Left half of a toy robot's head, which lies in the car's body and turns by 90° against the torso as the robot stands. Datum: neck axis at the middle plane; x rearward, y up, as a car. Both axes lean with the torso, so x rises by 5° to the rear.

- The torso carries a 5 mm neck peg on each side. Its tip is 6.4 mm from the middle, its shoulder 9.3 mm.
- A lever, 3.8 mm thick, swings in the middle plane. Its 4 mm cross pin reaches 7 mm to each side and turns the head.
- As a car, the pin stands at (15.0, 17.9). Its distance from the neck varies from 21.0 to 23.4 mm.
- The torso leaves 24 mm on each side of the middle.
- A child may push the head with 10 N, 45 mm from the neck.
- The right half must be removable.
- A face with visor and mouth looks forward in both forms.
- 50,000 a year.

The pin's distance from the neck changes during the swing, so it needs a slot that points at the neck. The slot is 4.15 mm wide and its end centres lie 20.4 and 24 mm from the neck, which covers the whole range. A 10 N push gives 450/21 = 21 N on the pin, shared by both halves; the slot's walls are about 1.5 mm thick all round. The lever's opening overlaps the lower wall nearer the neck: if it cut into that wall, only about 0.4 mm would be left with the pin at 21 mm, too thin for half of the 21 N. So the opening is cut first and the slot's walls are added after it. They start 2.3 mm from the middle and so still clear the lever, which reaches 1.9 mm.

The head is a shell in ABS, split at the middle plane. Slot, neck hole and screw boss then all draw sideways, and the halves close round lever and pin. The skin is 1.8 mm. A flat plate from 7 to 9 mm off the middle carries the 5.2 mm neck hole, so the neck turns against a flat face. The shell's hollow cuts the plate off at the skin, so it hangs on the skin's lower edge, over a width of 12 mm.

Visor and mouth are slots that start at the joint, so the mould's core forms them without slides. The half width stays at 23 mm, inside the torso. One tapping screw joins the halves; its boss stands 1 mm into the other half and locates it.

The model, in FreeCAD:

```python
"""Head left."""

import math

import FreeCAD as App
import Part
from FreeCAD import Vector

WALL, SKIN = 2, 1.8  # neck plate; shell
DRAFT, RIB_DRAFT = 1, 0.6
LEAD_IN = 0.3
PILOT_D = 2.2
BOSS_D = 6
SHOULDER = (133, 0)
NECK = (145, 1)
HEAD = [(-48, 31, 45, 8), (-41, 17, 44.5, 17), (-30, 10, 43, 21.5), (-12, 7, 40.5, 23), (6, 7, 36.5, 22), (18, 9, 32, 18), (27, 13, 26, 10)]
EAR_VENT = [(-8, 27, 0.8), (5, 23, 0.8), (1, 32, 0.8)]
HEAD_SCREW = (-22, 26)
CAM_R, CAM_ANGLE, CAM_PIN_D, NECK_W = 33, 35, 4, 9


def tan(degrees):
    return math.tan(math.radians(degrees))


def polar(r, degrees, about=(0, 0)):
    return about[0] + r * math.cos(math.radians(degrees)), about[1] + r * math.sin(math.radians(degrees))


def heading(a, b):
    return math.degrees(math.atan2(b[1] - a[1], b[0] - a[0]))


CAM_PIN = polar(CAM_R, CAM_ANGLE, (SHOULDER[0] - NECK[0], SHOULDER[1] - NECK[1]))  # about the neck


def outline(corners, z, inset=0.0):
    """The closed line through the corners at height z, moved inward by inset."""
    if sum(a[0] * b[1] - a[1] * b[0] for a, b in zip(corners, corners[1:] + corners[:1])) < 0:
        corners = corners[::-1]
    points, arcs = [Vector(c[0], c[1], z) for c in corners], []
    for k, corner in enumerate(corners):
        come = (points[k] - points[k - 1]).normalize()
        go = (points[(k + 1) % len(points)] - points[k]).normalize()
        inward = Vector(-come.y - go.y, come.x + go.x, 0)
        tip = points[k] + inward * (inset / (1 + come.dot(go)))
        way = math.copysign(1, come.cross(go).z)
        radius = max(corner[2] - way * inset, 0.3) if len(corner) > 2 and corner[2] else 0
        half = math.acos(min(come.dot(go), 1)) / 2
        inward.normalize()
        arcs.append((
            tip - come * (radius * math.tan(half)),
            tip + inward * (way * radius * (1 / math.cos(half) - 1)),
            tip + go * (radius * math.tan(half)),
        ))
    edges = []
    for arc, following in zip(arcs, arcs[1:] + arcs[:1]):
        if (arc[0] - arc[2]).Length > 1e-6:
            edges.append(Part.Arc(*arc).toShape())
        if (arc[2] - following[0]).Length > 1e-6:
            edges.append(Part.LineSegment(arc[2], following[0]).toShape())
    return Part.Wire(edges)


def slab(corners, z0, z1, inset=0.0, draft=DRAFT):
    """The outline extruded from z0 to z1; it narrows toward z1 by the draft."""
    if not draft:
        return Part.Face(outline(corners, z0, inset)).extrude(Vector(0, 0, z1 - z0))
    return Part.makeLoft([outline(corners, z0, inset), outline(corners, z1, inset + abs(z1 - z0) * tan(draft))], True, True)


def cone(at, d, z0, z1, draft=RIB_DRAFT):
    """A round post or hole of diameter d at z0; it narrows toward z1 by the draft."""
    high = abs(z1 - z0)
    return Part.makeCone(d / 2, d / 2 - high * tan(draft), high, Vector(at[0], at[1], z0), Vector(0, 0, z1 - z0))


def post(at, d, tip, root):
    return cone(at, d, tip, root, -RIB_DRAFT)


def lead_in(at, d, mouth, floor):
    """The countersink of a hole."""
    return cone(at, d + 2 * LEAD_IN, mouth, mouth + math.copysign(2 * LEAD_IN, floor - mouth), 45)


def pilot(at, mouth, floor):
    return cone(at, PILOT_D, mouth, floor).fuse(lead_in(at, PILOT_D, mouth, floor))


def rect(x0, x1, y0, y1, r=0):
    return [(x0, y0, r), (x1, y0, r), (x1, y1, r), (x0, y1, r)]


def strip(a, b, width, ends=False):
    """Corners of a bar from a to b; with ends it is rounded about these points."""
    way, r = heading(a, b), width / 2 * ends
    a, b = polar(-r, way, a), polar(r, way, b)
    return [(*polar(s * width / 2, way + 90, p), r) for p, s in ((a, -1), (b, -1), (b, 1), (a, 1))]


def spline(points, start, end):
    """The cubic spline through points one unit of parameter apart, with start and end as its end derivatives."""
    last = len(points) - 1
    rows = [(points[0] + start * (1 / 3), 0)]  # each pole is d - e * the next pole
    for k in range(1, last):
        before, after = 1 / 4 if k == 1 else 1 / 6, 1 / 4 if k == last - 1 else 1 / 6
        d, e = rows[-1]
        pivot = 1 - before - after - before * e
        rows.append(((points[k] - d * before) * (1 / pivot), after / pivot))
    poles = [points[-1], points[-1] - end * (1 / 3)]
    for d, e in reversed(rows):
        poles.append(d - poles[-1] * e)
    poles.append(points[0])
    curve = Part.BSplineCurve()
    curve.buildFromPolesMultsKnots(poles[::-1], [4] + [1] * (last - 1) + [4], [float(k) for k in range(last + 1)], False, 3)
    return curve.toShape()


def section(x, y0, y1, high, full, slope):
    y, half, lean = (y0 + y1) / 2, (y1 - y0) / 2, slope * high
    turns = [k * math.pi / 400 for k in range(401)]
    rise = [math.sin(t) ** (2 / full) if 0 < k < 400 else 0 for k, t in enumerate(turns)]
    fine = [Vector(x, y + (half - lean * r) * math.copysign(abs(math.cos(t)) ** (2 / full), math.cos(t)), high * r) for t, r in zip(turns, rise)]
    run = [0]
    for a, b in zip(fine, fine[1:]):
        run.append(run[-1] + (b - a).Length)
    points = [fine[0]]
    for k in range(1, 12):
        s = run[-1] * k / 12
        i = sum(r <= s for r in run) - 1
        points.append(fine[i] + (fine[i + 1] - fine[i]) * ((s - run[i]) / (run[i + 1] - run[i])))
    points.append(fine[-1])
    ways = [Vector(0, -lean, way * high).normalize() * (run[-1] / 12) for way in (1, -1)]
    arch = spline(points, *ways)
    return Part.Wire([arch, Part.LineSegment(points[-1], points[0]).toShape()])


def sculpted(rows, full, wall=0.0):
    """The shell's outside, or with wall the room in it, which reaches a little below the rim."""
    wires = []
    for k, (x, y0, y1, high) in enumerate(rows):
        a, b = rows[max(k - 1, 0)], rows[min(k + 1, len(rows) - 1)]
        off = [wall * math.hypot(1, (b[i] - a[i]) / (b[0] - a[0])) for i in (1, 2, 3)]
        sunk = 0.5 * bool(wall)
        wire = section(x, y0 + off[0], y1 - off[1], high - off[2] + sunk, full, tan(2))
        wires.append(wire.translated(Vector(0, 0, -sunk)))
    return Part.makeLoft(wires, True, False, False, 8)


def between_ends(x0, x1, lean0=DRAFT, lean1=DRAFT, high=100):
    """All that lies between two end faces, which lean inward as they rise."""
    corners = [(x0 - tan(lean0), -1), (x1 + tan(lean1), -1), (x1 - high * tan(lean1), high), (x0 + high * tan(lean0), high)]
    profile = Part.makePolygon([Vector(x, -100, z) for x, z in corners + corners[:1]])
    return Part.Face(profile).extrude(Vector(0, 200, 0))


def head_body(wall=0.0):
    return sculpted(HEAD, 2.4, wall).common(between_ends(HEAD[0][0] + 0.5 + wall, HEAD[-1][0] - 0.5 - wall, 3, 3))


NECK_PLATE = [(-6, -6, 5.9), (6, -6, 5.9), (6, 16, 1), (-6, 16, 1)]


def face_slots():  # visor and mouth
    return [slab(strip((-52, 24), (-39, 27.5), 4), 0, 11), *(slab(strip((-45, y - 4), (-33 + dx, y), 1.6), 0, 6) for y, dx in ((18.5, -3), (15, 0)))]


def lever_way():
    return slab(rect(-9, 30, -10, 14.5), 0, NECK_W - WALL)


def make_head():
    slot = [polar(r, heading((0, 0), CAM_PIN)) for r in (CAM_R - 12.6, math.hypot(*CAM_PIN) + 0.6)]
    body, mid_skin = head_body(), head_body(SKIN / 2)
    raised = body.translated(Vector(0, 1.4, 0))
    crest = raised.translated(Vector(0, 0.8, 0)).common(slab(rect(-45, 20, 25, 60), 0, 3.5))
    brow = raised.translated(Vector(0, 2.4, 0)).common(slab(rect(-37, -30, 30, 60), 0, 2.4))
    ridge = raised.common(slab(rect(-42, 14, 25, 60), 0, 10))

    head = body.multiFuse([ridge, crest, brow, slab(NECK_PLATE, NECK_W - WALL, NECK_W, draft=0)])
    head = head.cut(head_body(SKIN))
    head = head.cut(lever_way())  # before the slot's walls, which stand partly in it and stay whole
    head = head.fuse(slab(strip(*slot, CAM_PIN_D + 3.2, True), 2.3, 25, draft=-RIB_DRAFT).common(mid_skin))
    head = head.cut(Part.makeCylinder(5.2 / 2, 12))
    # the cam slot has its nominal width at z = 8
    cam_slot = slab(strip(*slot, CAM_PIN_D + 0.15, True), 0, 25, -8 * tan(RIB_DRAFT), RIB_DRAFT)
    head = head.cut(cam_slot.common(head_body(SKIN + 0.1)))
    for face_slot in face_slots():
        head = head.cut(face_slot)
    head = head.cut(slab(EAR_VENT, 12, 26, draft=-DRAFT))  # ear vent

    # the screw post ends in the shell and stands 1 mm out of the rim
    below = Part.makeBox(10, 10, 3, Vector(HEAD_SCREW[0] - 5, HEAD_SCREW[1] - 5, -2))
    head = head.fuse(post(HEAD_SCREW, BOSS_D, -1, 25).common(mid_skin.fuse(below)))
    head = head.cut(pilot(HEAD_SCREW, -1, 19))
    return head.removeSplitter()


result = make_head()
Part.show(result)
```
